A compression spring pushes two swinging levers apart, and its ends rock on a ridge in each lever. It is 33 mm long when free, 5.1 mm in mean diameter and 4.2 mm inside, and would buckle if left alone. This part lies inside the coils and keeps them straight. The ridges stand 24.6 mm apart at one end of the motion and 19.2 mm at the other, and the part must never be squeezed between them. Nothing else holds it, and it carries only the light side force of the coils. It sees grease, some plastic dust, up to 80 °C and a stroke every 10 seconds for years. One goes into each product, so 1,000 a year are needed.

The part only has to fill the coils without rubbing them away, so a plain acetal rod is enough; it slides on greased steel wire and cannot nick it. Ground rod of 4.0 mm is bought to size, sawn, then faced and chamfered at both ends, so its long surface needs no machining.

It leaves 0.1 mm all round inside the spring, close enough to stop a bow. The length of 18.5 mm leaves 0.7 mm when the ridges are closest, so the levers never clamp it. At the widest position about 6 mm of the spring is unsupported, but there it is also least compressed. Chamfers of 0.5 mm let the ends pass the coils as the rod floats.

The model, in build123d:

```python
"""Spring guide."""

from build123d import *

GUIDE_D, GUIDE_L, GUIDE_CHAMFER = 4, 18.5, 0.5
UPWARD = (Align.CENTER, Align.CENTER, Align.MIN)

with BuildPart() as guide:
    Cylinder(GUIDE_D / 2, GUIDE_L, align=UPWARD)
    chamfer(guide.edges().filter_by(GeomType.CIRCLE), GUIDE_CHAMFER)

result = guide.part
```
